A robot's cast base, 830 mm square, is bolted down on a welded pedestal and needs a flat, threaded seat there. The seat is welded to the pedestal's 20 mm platform, and its finished top must lie 38 mm above it. From the centre of the base, eight M24 bolts stand at (±370, ±295) and (±295, ±370) mm; each reaches 29 mm below the seat's top. Two 20 mm locating pins stand at (365, 365) and (−365, −365). The base bears on its rim alone. The arm tilts it with up to 30 kN m, and a crash against the slewing stop twists it with 32 kN m. Welding will warp the pedestal, yet the robot has to stand true. Build rate: 150 a year.

The top can only be true if it is machined after welding. So the plate is flame-cut from 40 mm S235, welded on, and faced to 38 mm with the pedestal in one piece. The holes are drilled, tapped and reamed after that, so welding can't shift them.

The M24 threads run right through the plate. The platform shuts them from below, so the drill runs on 15 mm into its 20 mm, point included, to give the tap room for its lead. The bolts engage 29 mm, or 1.2 diameters. With 30 kN m over a corner, the outermost bolt sees 30 × 0.47 / 0.896 = 16 kN, which is little for M24. Both pin holes are reamed to 20 mm, also right through; here the drill runs on 10 mm into the platform, point included, to clear the reamer's lead.

The outline is 840 mm square, 5 mm more than the base on each side. A 500 mm square opening in the middle leaves a frame, since the base bears only at its rim, and it cuts the area to be faced by a third. Between the corners the outer edge steps in by 30 mm.

The model, in CadQuery:

```python
"""Mounting plate."""

import cadquery as cq

MOUNT_T = 38  # faced from 40 on the welded pedestal
FOOT_BOLT_D = 24
FOOT_BOLTS = [(sx * a, sy * b) for sx in (-1, 1) for sy in (-1, 1) for a, b in ((370, 295), (295, 370))]
BASE_PIN_D = 20
BASE_PINS = [(365, 365), (-365, -365)]  # a dowel places the base, and a diamond pin clocks it


def mount_outline():
    """A frame under the base's rim; its outer edge is set back between the corners."""
    side = [(420, -190), (390, -160), (390, 160), (420, 190), (420, 420)]
    rim = []
    for _ in range(4):
        rim += side
        side = [(-y, x) for x, y in side]
    return rim


window = cq.Workplane("XY").rect(500, 500).extrude(MOUNT_T).edges("|Z").fillet(80)

result = (
    cq.Workplane("XY")
    .polyline(mount_outline())
    .close()
    .extrude(MOUNT_T)
    .edges("|Z")
    .fillet(20)
    .cut(window)
    .faces(">Z")
    .workplane(origin=(0, 0, MOUNT_T))
    .pushPoints(FOOT_BOLTS)
    .hole(FOOT_BOLT_D)
    .faces(">Z")
    .workplane(origin=(0, 0, MOUNT_T))
    .pushPoints(BASE_PINS)
    .hole(BASE_PIN_D)
)
```
